In the inlet of a hammer mill, a swinging vane steers the feed to one side or the other. I need the piece that carries this vane on its shaft. One per mill, 20 a year.

The shaft is 39.8 mm in diameter and is pushed in from one end through the housing wall. So your piece, with the vane already on it, is first let down from above through a slot 60 mm wide and 1,520 mm long. The housing's liners leave 1,516 mm between them. The vane is a 10 mm plate and runs the full length.

A hand lever of 260 mm on the shaft's end turns it through 72 degrees. If the vane jams, someone may pull with 300 N, and that torque passes from shaft to vane through your piece. Dry wood and grit strike it all day. It must come apart again for a new vane.

The shaft has to slide in after the vane, so the carrier is a sleeve: drawn S235 tube, 50 mm outside and 40 mm inside. As drawn, the bore of such a tube can vary by about 0.2 mm either way, and at 39.8 mm it would leave the shaft no play. So order the tube with its bore honed to 40 H9, which leaves at least 0.2 mm; then it only needs sawing and drilling. Weld the vane on in short, staggered runs, as a bowed tube would grip the shaft.

At 1,514 mm long it keeps 1 mm from the liner at each end. The outside diameter passes the 60 mm slot with 5 mm on either side. A wall of 5 mm gives the vane's weld something to hold.

Two cross holes of 10 mm, 600 mm either side of the middle, take pins through tube and shaft. The jammed lever gives 300 N x 0.26 m = 78 N·m. Shared by two pins, that is about 0.9 kN at each wall, or 17 MPa in the hole. Driving out the pins frees the shaft.

The model, in OpenSCAD:

```openscad
// Director tube.

$fn = 96;

wall_x = 790;  // outer face
wall_t = 20;
inner_x = wall_x - wall_t;
liner_t = 12;
director_d = 40;
director_tube_d = 50;
director_x = inner_x - liner_t - 1;
director_pin_x = 600;
director_pin_d = 10;

module tube() {
    difference() {
        rotate([90, 0, 90])
            linear_extrude(height = 2 * director_x, center = true)
                difference() {
                    circle(d = director_tube_d);
                    circle(d = director_d);
                }
        for (x = [-director_pin_x, director_pin_x])
            translate([x, 0, 0])
                rotate([90, 0, 0])
                    cylinder(d = director_pin_d, h = 2 * director_tube_d, center = true);
    }
}

tube();
```
